A safety valve has to sit directly on a hydraulic cylinder. This part carries it and links its two oil ways to the cylinder. Datum: the barrel's axis for height and side, and the cylinder's base pin for length.

- Barrel: 85 mm outside, with an oil hole at side 0, length 396.
- Valve: foot 66 mm wide, from length 350 to 410. Its ports are at side -14, length 364, and side 0, length 396. Four M6 screws at side ±26, lengths 376 and 403. It seals with O-rings.
- A 12 mm steel pipe arrives along the barrel at side -14, height 76, and feeds the first port.
- The valve's seat may be at most 90 mm from the axis.
- Pressure: 350 bar in the pipe, 250 bar at the barrel's hole.
- The joint to the barrel must be reachable all round.
- Outdoor use; 150 a year.

If the whole foot of the valve stood on the barrel, oil creeping underneath would push on a large area. So the pad is a plate on a narrow neck. Only the 24 mm neck meets the barrel, and 250 bar under it lifts with 11 kN. A seam of 6 mm throat round it then sees about 25 MPa.

The plate is 18 mm thick with its face at 85 mm, which leaves 24.5 mm above the barrel for a torch. One corner, 33 x 18 mm, is cut away to let the torch round the neck. The thickness also gives each M6 screw up to three diameters of thread.

An 8 mm hole runs straight down the neck into the barrel. The other port goes down 9 mm to meet a drilling from the plate's end, where a socket 5 mm deep takes the pipe.

It is milled from S355 flat bar. The sealing face and the threads are cut after welding, so that heat can't warp the seat.

The model, in build123d:

```python
"""Valve pad. One port leads to the base pipe's socket, the other through the neck into the barrel's rod end. Oil gets under the neck's foot only."""

import math
from build123d import *

BARREL_D = 85
PIPE_BORE = 9
SOCKET_D = 12.2
SOCKET_L = 5
OIL_D = 8
PAD_W, PAD_FOOT, PAD_TOP, PAD_FROM, PAD_TO, PAD_PORT = 66, 40, 85, 350, 410, 14
PAD_T, PAD_NECK_D, PAD_NOTCH = 18, 24, 18  # the pad is a plate on a neck; one corner is cut back, so that a torch gets round the neck
PIPE_X, PIPE_Y = -14, PAD_TOP - PAD_T / 2
PAD_PORTS = [(PIPE_X, PAD_FROM + PAD_PORT), (0, PAD_TO - PAD_PORT)]
VALVE_SCREW_D = 6
VALVE_SCREWS = [(x, z) for x in (-26, 26) for z in (376, 403)]
BED = (Align.CENTER, Align.CENTER, Align.MIN)


def turned(points):
    """A solid of revolution about z, from its half section as (diameter, z)."""
    with BuildPart() as piece:
        with BuildSketch(Plane.XZ) as section:
            Polygon(*[(d / 2, z) for d, z in points], align=None)
        revolve(section.sketch, Axis.Z)
    return piece.part


def drilling(at, way, d, depth, point=True):
    """The room that a drill leaves, full size to depth; 140 degrees at its point."""
    tip = d / 2 / math.tan(math.radians(70)) if point else 0
    return Plane(at, z_dir=way) * turned([(0, 0), (d, 0), (d, depth), (0, depth + tip)])


top = Plane.XZ.offset(-PAD_TOP)
with BuildPart() as piece:
    with BuildSketch(top):
        with Locations((0, PAD_FROM)):
            Rectangle(PAD_W, PAD_TO - PAD_FROM, align=(Align.CENTER, Align.MIN))
            Rectangle(PAD_W, PAD_NOTCH, align=(Align.MIN, Align.MIN), mode=Mode.SUBTRACT)
    extrude(amount=PAD_T)
    with BuildSketch(top):
        with Locations(PAD_PORTS[1]):
            Circle(PAD_NECK_D / 2)
    extrude(amount=PAD_TOP - PAD_FOOT)
    Cylinder(BARREL_D / 2, PAD_TO, align=BED, mode=Mode.SUBTRACT)
    for (x, z), depth in zip(PAD_PORTS, (PAD_TOP - PIPE_Y, PAD_TOP)):
        add(drilling((x, PAD_TOP, z), (0, -1, 0), OIL_D, depth), mode=Mode.SUBTRACT)
    add(drilling((PIPE_X, PIPE_Y, PAD_FROM), (0, 0, 1), PIPE_BORE, PAD_PORT + OIL_D / 2 + 1), mode=Mode.SUBTRACT)
    add(drilling((PIPE_X, PIPE_Y, PAD_FROM), (0, 0, 1), SOCKET_D, SOCKET_L, False), mode=Mode.SUBTRACT)
    for x, z in VALVE_SCREWS:
        add(drilling((x, PAD_TOP, z), (0, -1, 0), VALVE_SCREW_D, PAD_T, False), mode=Mode.SUBTRACT)

result = piece.part
```
